- The shutter of a DN80 oil valve. It carries a bonded rubber ring that seals on a cone in the body.
- Datum: the plane where the disc meets the spindle's flat; depth runs away from the spindle. Centre on the bore's axis.
- Spindle: flat 6.5 mm wide, its axis 5 mm ahead of the datum and 1 mm beside the centre. Two M4 screws on that axis, ±25 mm from the middle, reach 4.5 mm past the datum.
- Body, valve shut: the cone narrows at 14° from Ø76.5 at depth 0.5 to Ø73.5 at depth 6.5. From there a Ø73.5 throat runs to depth 10.
- The disc swings 90° out of the throat without touching metal.
- The rubber's sealing band is centred at depth 4 and needs about 4.7 mm of rubber under it.
- Load: 8 bar from either side, 3,500 N; 40 N m from the spindle. No oil may pass through it.
- 4,000 a year.

This can be a plain round plate, so I turn it from C45 bar, with the rim and its groove cut in one chucking. It is then parted off, tapped and phosphated.

It is 8 mm thick: two 1.5 mm lips with a 5 mm groove between them. The groove's floor is 66.5 mm across, which leaves the wanted depth of rubber. Under 8 bar the plate bends at only about 40 MPa, so the groove and the screw threads set the thickness.

The front lip is 73.5 mm across, bevelled 0.7 mm. The rear lip is only 71 mm. It stands inside the throat and moves outwards as the disc starts to turn, so a 73.5 mm lip would jam there.

The two M4 holes lie 1 mm off centre, on the spindle's axis. They are drilled, finished flat at 6.7 mm deep with a flat-ended cutter and tapped 5.6 mm, which leaves 1.3 mm of steel and no way through for the oil. A common 118° drill, at full width to that depth, would run its point 1 mm further and leave only 0.3 mm.

The model, in OpenSCAD:

```openscad
// Disc.

$fn = 192;
eps = 0.01;

OFFSET = 1;  // the spindle stands beside the seat's axis, and so draws the seal off the seat as it opens
DISC_D = 73.5;
DISC_BEVEL = 0.7;
DISC_T = 8;
BACK_D = 71;  // the rear lip swings clear of the throat
RIM_GROOVE_D = 66.5;
LIP = 1.5;
SCREW_D = 4;
SCREW_CORE = 3.3;
SCREW_SPAN = 50;
SCREW_TAP = 5.6;
SCREW_DRILL = 6.7;  // blind, so that no oil passes

module section() {
    polygon([
        [0, 0],
        [DISC_D / 2 - DISC_BEVEL, 0],
        [DISC_D / 2, DISC_BEVEL],
        [DISC_D / 2, LIP],
        [RIM_GROOVE_D / 2, LIP],
        [RIM_GROOVE_D / 2, DISC_T - LIP],
        [BACK_D / 2, DISC_T - LIP],
        [BACK_D / 2, DISC_T],
        [0, DISC_T]
    ]);
}

module screw_hole() {
    translate([0, 0, -eps]) {
        cylinder(d = SCREW_D, h = SCREW_TAP + eps);
        cylinder(d = SCREW_CORE, h = SCREW_DRILL + eps);
    }
}

module disc() {
    difference() {
        rotate_extrude() section();
        for (y = [-SCREW_SPAN / 2, SCREW_SPAN / 2])
            translate([OFFSET, y, 0]) screw_hole();
    }
}

disc();
```
